When a mower's wheel is clamped on its axle, its plastic hub would be pressed against two tiny shoulders; this part goes between them. The axle is stainless, 15 mm in diameter, with two flats 13 mm apart, and the shoulders are the ends of those flats. The hub's back face is 21 mm across, with a hole to match the axle. The hub may stand 1.2 to 2 mm off the shoulders; any nearer, and the axle's end would stand proud of the hub and keep the wheel from being clamped. A fixed housing ends 2 mm behind them, so nothing may reach further back, and the space round the hub is free to 30 mm diameter. The part should turn with the axle, in mud and water. With four wheels to a mower, the need is 16,000 a year.

The shoulders offer only about 9 mm² of contact, which would sink into a plastic hub. A flat steel washer spreads the same force over about 170 mm² of the hub's face, some twenty times as much.

I make it 25 mm across, so it covers the 21 mm hub with some to spare, and 1.5 mm thick. The hole has two flats 13.2 mm apart in a 15.3 mm circle. It slides over the axle's flats with 0.1 mm on each side, can't pass the shoulders, and turns with the axle, so it doesn't rub on the hub.

Stainless 304 matches the axle in mud and water. At 16,000 a year a compound die pays: it pierces the hole and cuts the outside in one stroke, which keeps the two concentric. Tumbling takes off the burr that would otherwise cut into the hub.

The model, in CadQuery:

```python
"""Drive washer."""

import cadquery as cq

AXLE_D = 15
WHEEL_FLATS = 13
WASHER_T = 1.5
WASHER_D = 25


def double_flat(d, flats, height):
    return (
        cq.Workplane("XY")
        .circle(d / 2)
        .extrude(height)
        .intersect(cq.Workplane("XY").rect(flats, d).extrude(height))
    )


WASHER_HOLE = (AXLE_D + 0.3, WHEEL_FLATS + 0.2)


def make_drive_washer():
    return (
        cq.Workplane("XY")
        .circle(WASHER_D / 2)
        .extrude(WASHER_T)
        .cut(double_flat(*WASHER_HOLE, WASHER_T))
    )


result = make_drive_washer()
```
